On one-hand pipe shears a soft cover is needed for the top of the fixed handle, where the palm bears with up to 300 N, often wet or muddy. The handle is a hollow metal body 22 mm wide, made of two halves that close on its middle plane. The cover's seat runs 51 mm to a corner, where it turns upward by 31.5 degrees, and 85 mm from the corner to the end; the corner is rounded to a 170 mm radius. The rim under the seat is 2.6 mm thick with hollow rooms below it, and openings can be left in the rim at the seam. Ribs part the rooms 13 to 15, 39 to 41, 66 to 69 and 97 to 107 mm along the seat from its front end; 30,000 covers are needed a year, and they must not creep or peel off.

A cover that is glued on can peel in the wet, so this one is locked in as the body closes. Five T-shaped lugs stand along its foot, clear of the ribs. Each has a neck 2.6 mm thick and 10 mm long that passes the rim, and a head 6.6 mm wide that sits in the hollow behind it.

It is injection moulded in TPE. Two side slides meet on the middle plane and form the lugs. Two 3 mm grooves core the thick section from below, and they lie outside the lugs' heads so that their steel can draw past.

The cover is 21.6 mm wide, just inside the body's faces, and its top edges are rounded to 7.5 mm for the palm. Four rows of twenty dimples give hold when wet.

The model, in CadQuery:

```python
"""Grip.

X runs back along the handle, Y up, and Z across it from the middle plane.
The seat's front end lies at X = 55, Y = 41.5, not at the origin.
"""

import cadquery as cq
from math import atan2, cos, degrees, radians, sin, tan


def polar(radius, angle, about=(0, 0)):
    return about[0] + radius * cos(radians(angle)), about[1] + radius * sin(radians(angle))


HALF = 11  # half the body's width
WALL = 2.6
SEAT_RISE = 31.5
SEAT = [(55, 41.5, 0), (106, 41.5, 170), (*polar(85, SEAT_RISE, (106, 41.5)), 0)]  # for the grip
GRIP_TOP = [(55, 49.5, 0), (110.5, 49.5, 150), (163, 85.5, 80), (177, 94.5, 8), (186, 70, 0)]
GRIP_HALF, GRIP_ROUND, DIMPLES, DIMPLE_START, DIMPLE_PITCH, DIMPLE_L = 10.8, 7.5, 20, 5.5, 6.2, 2.8
DIMPLE_ROWS = [(3.4, 2.6, 0.9), (9.6, 3.6, 3.9)]  # from the middle, width, depth under the crown
GRIP_LUGS, LUG_L, LUG_NECK, LUG_HEAD = (0.05, 0.2, 0.41, 0.62, 0.9), 10, 2.6, 6.6  # along the seat
GROOVE_Z, GROOVE_W = LUG_HEAD / 2 + 0.2, 3  # outside the lugs' heads, so that their steel draws past


def path(corners):
    """An open line with rounded corners."""
    line = cq.Workplane("XY").moveTo(*corners[0][:2])
    for before, (x, y, radius), after in zip(corners, corners[1:], corners[2:]):
        if not radius:
            line = line.lineTo(x, y)
            continue
        corner = cq.Vector(x, y, 0)
        back = (cq.Vector(before[0], before[1], 0) - corner).normalized()
        ahead = (cq.Vector(after[0], after[1], 0) - corner).normalized()
        half = back.getAngle(ahead) / 2
        start = corner + back * (radius / tan(half))
        middle = corner + (back + ahead).normalized() * (radius / sin(half) - radius)
        end = corner + ahead * (radius / tan(half))
        line = line.lineTo(start.x, start.y).threePointArc((middle.x, middle.y), (end.x, end.y))
    return line.lineTo(*corners[-1][:2])


def outline(corners):
    """The closed outline through a list of corners."""
    return path(corners).close()


def along(line, at):
    """A place on a line in the XY plane, with X along the line."""
    tangent = line.tangentAt(at)
    return cq.Location(line.positionAt(at), cq.Vector(0, 0, 1), degrees(atan2(tangent.y, tangent.x)))


def under_grip():
    """What lies under the grip's seat."""
    return outline([(40, SEAT[0][1], 0), SEAT[1], (*polar(25, SEAT_RISE, SEAT[2]), 0), (200, 0, 0), (40, 0, 0)])


def grip_grooves():
    """Two grooves that core the grip from below."""
    limits = cq.Workplane("XY").polyline([(62, 30), (184, 60), (172, 95), (57, 50)]).close().extrude(GROOVE_W)
    groove = under_grip().extrude(GROOVE_W).translate((0, 4.8, 0)).intersect(limits)
    return groove.translate((0, 0, GROOVE_Z)).union(groove.translate((0, 0, -GROOVE_Z - GROOVE_W)))


crown = path(GRIP_TOP).wire().val()


def on_crown(edge):
    middle = edge.positionAt(0.5)
    return crown.distance(cq.Vertex.makeVertex(middle.x, middle.y, 0)) < 0.01


grip = (
    outline([*GRIP_TOP, (SEAT[0][0], 10, 0)])
    .extrude(GRIP_HALF, both=True)
    .faces("|Z")
    .edges()
    .filter(on_crown)
    .fillet(GRIP_ROUND)
    .cut(under_grip().extrude(HALF, both=True))
    .cut(grip_grooves())
)

# Four rows of dimples
places = [along(crown, (DIMPLE_START + k * DIMPLE_PITCH) / crown.Length()) for k in range(DIMPLES)]
for z, width, depth in DIMPLE_ROWS:
    spots = [place * cq.Location(cq.Vector(0, 0, side * z)) for place in places for side in (1, -1)]
    grip = grip.cut(cq.Workplane("XY").pushPoints(spots).box(DIMPLE_L, 2 * depth, width))

# Lugs that the halves trap
seat = path(SEAT).wire().val()
lugs = [along(seat, at) for at in GRIP_LUGS]
heads = [lug * cq.Location(cq.Vector(0, -WALL - 1.4, 0)) for lug in lugs]
grip = grip.union(cq.Workplane("XY").pushPoints(lugs).box(LUG_L, 2 * WALL + 1, LUG_NECK))
grip = grip.union(cq.Workplane("XY").pushPoints(heads).box(LUG_L, 2, LUG_HEAD))

result = grip
```
